Between a gearwheel and the ball bearing behind it, something must hold the distance and pass on the gear's thrust. It turns with both at 414 rpm, in oil.

- Wheel face at 0 mm: flat, with a 30 mm bore whose edge is chamfered to 31 mm.
- Bearing at 7 mm: 15 × 42 × 13 mm. Its inner ring is 23.6 mm outside, and its stationary outer ring begins at 33.4 mm.
- Shaft through the middle: 15.01 mm.
- Thrust: 325 N running, 650 N at starting.
- The spacer may touch only the turning ring.
- 3,000 needed each year.

The two neighbours want different diameters. The wheel's flat face only begins at 31 mm, so the spacer must be wider there. At the bearing it must stay below 23.6 mm or it would rub the cage or the outer ring.

I make a 36 mm disc, 3 mm thick, which overlaps the wheel's flat face by 2.5 mm. From there a cone runs down to a 21 mm nose, so the load passes without a thin step. The length is 7 mm. The inner ring's bore has a 1 mm corner, so the nose touches it from 17 to 21 mm. That is about 119 mm² of contact, so 650 N presses with 5.4 N/mm².

With so little stress, free-cutting steel is enough, and it needs no hardening. The part is turned, bored and parted from bar, then faced to length. The 15.25 mm bore slides over the shaft with 0.24 mm of play, and its edge at the wheel is chamfered by 0.5 mm.

The part in CadQuery (millimetres):

```python
"""Wheel spacer. Between the wheel and the inner ring of the bearing behind it."""

import cadquery as cq

SPACER_D, SPACER_L, SPACER_BORE, SPACER_NOSE_D = 36, 7, 15.25, 21

r, face, nose = SPACER_BORE / 2, SPACER_D / 2, SPACER_NOSE_D / 2

# The half section (radius, z) of a round piece
spacer = (
    cq.Workplane("XZ")
    .polyline([
        (r + 0.5, 0),
        (face, 0),
        (face, 3),
        (nose, SPACER_L - 1),
        (nose, SPACER_L),
        (r, SPACER_L),
        (r, 0.5),
    ])
    .close()
    .revolve(360, (0, 0), (0, 1))
)

result = spacer
```
